A gear rack moves this carriage along a column, and the carriage moves a finger's link. Datum: the column's rear end, x = 0, and its axis, with the carriage in its rest position; mm.

- Slot in the column: 8.2 wide at the mouth, 15 out; 16.5 wide from 12.8 to 10.3 out; then narrowing at 45° to 7.9 wide at 6 out.
- Travel from rest: 5 back, 19.5 forward, ended by stops in the slot at x = 10.5 and x = 61.
- Rack: 6 wide, centred 4.25 to one side. Its nose rests 27 out, with a 1.5 high pushing shoulder at x = 21.5. A 2.9 thread-forming screw goes in at x = 24.6.
- Link: M3 pin at x = 30.8, 23.3 out; fork 8.2 wide inside, 6 thick, rising 18 to 27°.
- Gripping pushes it forward with 77 N steadily, 230 N at stall; the way back needs a light pull, or 230 N if the drive stalls against the rear stop.
- Dust, no lubrication.
- 40 a year.

PA12 slides dry on aluminium, and powder printing makes the T-shape without tools. It is printed on its side, so the pivot bore comes out round.

The stops and the travel leave 61 - 10.5 - 24.5 = 26 mm for the foot, and I use all of it. The rack pushes 4.25 mm off centre, which twists the foot with 77 x 4.25 / 26 = 13 N at its ends; a shorter foot would raise that and might jam. Play in the slot is 0.25 mm a side.

A fin 7.7 mm thick rises through the slot's mouth to the link's pin. A wing on one side widens its rear, so that the whole width of the rack's shoulder has a face to push on: 77 / (6 x 1.5) = 8.6 MPa, 26 MPa at stall. The screw, in a 2.3 mm pilot hole, holds the rack down and takes the pull on the way back. The fin's front top corner is rounded to 3 mm.

The model, in CadQuery:

```python
"""Slider."""

import math
import cadquery as cq

PLAY = 0.25  # a side, where a printed face slides
LEAD_IN = 0.5
PIVOT_BORE = 3.3
PILOT = 2.3
SPLINE_FOOT = 13
SERVO_Y, SERVO_Z = -10.75, 10
MODULE = 1
TEETH = 26
PITCH_R = MODULE * TEETH / 2
HUB_H = 2.5
RACK_Z = SERVO_Z + SPLINE_FOOT + HUB_H
RACK_H = 6
RACK_STEP = 1.5  # under its nose; this shoulder pushes the slider
RACK_Y = SERVO_Y + PITCH_R - MODULE + RACK_H / 2
RACK_X = 24.6  # its screw
COLUMN = 30
SLOT_W, SLOT_LIP, SLOT_ROOM, SLOT_WALL, SLOT_FLOOR = 8.2, 2.2, 16.5, 2.5, 6
TONGUE_L = 10.5
SLIDER_PIN_Z = 23.3
SLIDER_BACK, SLIDER_L, FOOT_L, WING_L, WING_W = 21.5, 13, 26, 6.1, 8.4
SADDLE_Z = RACK_Z + RACK_STEP
OPENING = 5
LINK_L = 71
LINK_T = 6
PIVOT = (117, 24.5)
OPEN_ANGLE = 25.5
LEVER_PIN = (-7.5, 30.4)
TIPPED = cq.Location((PIVOT[0], 0, PIVOT[1]), (0, 1, 0), -OPEN_ANGLE)
LEVER_AT = (TIPPED * cq.Location((LEVER_PIN[0], 0, LEVER_PIN[1]))).toTuple()[0]
LINK_ANGLE = math.degrees(math.asin((LEVER_AT[2] - SLIDER_PIN_Z) / LINK_L))
SLIDER_PIN = (LEVER_AT[0] - LINK_L * math.cos(math.radians(LINK_ANGLE)), SLIDER_PIN_Z)


def t_slot(play=0.0, top=COLUMN / 2):
    """Outline of the column's upper slot, or of what fits it with that play."""
    lip = COLUMN / 2 - SLOT_LIP
    knee, slant = lip - SLOT_WALL, play * math.tan(math.radians(22.5))
    half = [(SLOT_W / 2 - play, top), (SLOT_W / 2 - play, lip - play), (SLOT_ROOM / 2 - play, lip - play),
            (SLOT_ROOM / 2 - play, knee + slant), (SLOT_ROOM / 2 - knee + SLOT_FLOOR - slant, SLOT_FLOOR + play)]
    return [(-y, z) for y, z in half] + half[::-1]


x, z = SLIDER_PIN
foot_back, clear = TONGUE_L + OPENING, COLUMN / 2 + PLAY

foot = (
    cq.Workplane("YZ", origin=(foot_back, 0, 0))
    .polyline(t_slot(PLAY, COLUMN / 2 - SLOT_LIP - PLAY)[2:-2])
    .close()
    .extrude(FOOT_L)
    .faces("<X or >X")
    .edges()
    .chamfer(LEAD_IN)
)
fin = (
    cq.Workplane("XY", origin=(SLIDER_BACK, 0, SLOT_FLOOR + 1))
    .box(SLIDER_L, SLOT_W - 2 * PLAY, SADDLE_Z - SLOT_FLOOR - 1, centered=(False, True, False))
    .edges("|Y and >X and >Z")
    .fillet(LINK_T / 2)
)
wing = (
    cq.Workplane("XY", origin=(SLIDER_BACK, 0, clear))
    .box(WING_L, WING_W, SADDLE_Z - clear, centered=False)
    .edges("|Z and >Y")
    .fillet(1)
)
pivot_bore = cq.Workplane("XZ").center(x, z).circle(PIVOT_BORE / 2).extrude(SLOT_W, both=True)
pilot = cq.Workplane("XY", origin=(RACK_X, RACK_Y, SADDLE_Z)).circle(PILOT / 2).extrude(-10.5)

result = foot.union(fin).union(wing).cut(pivot_bore).cut(pilot)
```
